- Holds the round bubble that a compass is levelled by.
- Bubble vial: 8 mm across, 5.5 high, 30 arcmin, cemented in and read from above.
- Datum: the top of the brass frame that carries the cup. The frame is 0.8 mm thick with a 4.1 mm hole on the cup's axis, and moves 0.5 mm above a dial.
- A needle lifter rests 8.3 mm above the datum and must not touch.
- A screw head on the neighbouring level ends 6.9 mm from the cup's axis.
- It must sit square on the frame and never loosen; heat may be used before the vial is fitted.
- Close to the needle, so nothing magnetic.
- 1,500 a year.

The cup is turned from C360 brass rod, which doesn't disturb the needle and takes soft solder. Solder fixes it for good, and the vial follows once the cup is cold.

At 13 mm across, it stays 0.4 mm from the neighbour's screw head and still has a broad foot to sit square on. A stud 4 mm wide and 0.8 long enters the frame's hole and ends flush underneath, so it can't scrape the dial.

The height is 7.9 mm, which leaves 0.4 mm under the lifter. The seat is 8.2 mm wide, giving the cement 0.1 mm all round, and 5.8 mm deep, so the vial's top lies 0.3 mm below the edge and is shielded by it. That leaves a 2.1 mm floor and a 2.4 mm wall. The upper edge has a 0.3 mm chamfer.

The model, in FreeCAD:

```python
"""Level cup."""

import FreeCAD as App
import Part
from FreeCAD import Vector

SHEET_T = 0.8
CUP_D = 13
CUP_H = 7.9
CUP_CHAMFER = 0.3
CUP_STUD_D = 4
BULL_SEAT_D = 8.2
BULL_SEAT_H = 5.8

cup = Part.makeCylinder(CUP_D / 2, CUP_H)
top_edges = [e for e in cup.Edges if e.BoundBox.ZMin > CUP_H / 2]
cup = cup.makeChamfer(CUP_CHAMFER, top_edges)

seat = Part.makeCylinder(BULL_SEAT_D / 2, BULL_SEAT_H, Vector(0, 0, CUP_H - BULL_SEAT_H))
stud = Part.makeCylinder(CUP_STUD_D / 2, SHEET_T, Vector(0, 0, -SHEET_T))

result = cup.cut(seat).fuse(stud).removeSplitter()
Part.show(result)
```
